The base frame of a glue jetting machine has four upright legs of 50 mm square tube, and this member ties a front leg to a rear one, whose facing sides are 606 mm apart. It must lie flush with both sides of the legs. Two are used low down, under a sheet floor with about 25 kg of controls, and two at the top. Each top one carries a heavy machine plate on two pads, 32 mm wide and 50 mm long, centred 78 and 573 mm from the front leg, with 550 N on each. The plate carries a precise axis, so sag matters more than strength. The machine stands indoors; 800 members are needed a year.

Sag decides this member, and a closed tube gives most stiffness for its weight. I use 50 x 50 x 4 mm S235 tube, which is flush with the legs, sawn square to 606 mm and welded between them.

The worst bending is at the front pad. The front leg takes 550 x (528 + 33)/606 = 509 N, which gives 509 x 78 = 39.7 N m. With a section modulus of about 9,500 mm³ that is only 4 MPa, and the pad sinks by about 0.01 mm. The low members carry less and are the same, so one saw stop serves all four.

Both ends are closed by the legs, so a 4.5 mm hole in the middle of the underside lets hot air out while the last end is welded. The frame is powder coated as a whole.

The part in FreeCAD (millimetres):

```python
"""Side rail. The origin is at the tube's middle; y runs from the front leg (y = -303) to the rear one, and z runs up."""

import FreeCAD as App
import Part
from FreeCAD import Vector

CLEAR = {3: 3.4, 4: 4.5, 5: 5.5, 6: 6.6, 8: 9, 10: 11}
FRONT, REAR = -425, 335
JAMB_DEPTH = 27
HALF_DEPTH = (REAR - FRONT) / 2
TUBE, TUBE_WALL, TUBE_R = 50, 4, 8


def prism(size, radius, half):
    """A square bar along y, centred on the origin, with its long edges rounded."""
    bar = Part.makeBox(size, 2 * half, size, Vector(-size / 2, -half, -size / 2))
    long_edges = [e for e in bar.Edges if abs(e.CenterOfMass.y) < 1e-3]
    return bar.makeFillet(radius, long_edges)


def box_tube(size, wall, radius, half):
    return prism(size, radius, half).cut(prism(size - 2 * wall, radius - wall, half))


rail = box_tube(TUBE, TUBE_WALL, TUBE_R, HALF_DEPTH - JAMB_DEPTH - TUBE)
rail = rail.cut(Part.makeCylinder(CLEAR[4] / 2, TUBE_WALL, Vector(0, 0, -TUBE / 2)))  # weld vent

result = rail
Part.show(result)
```
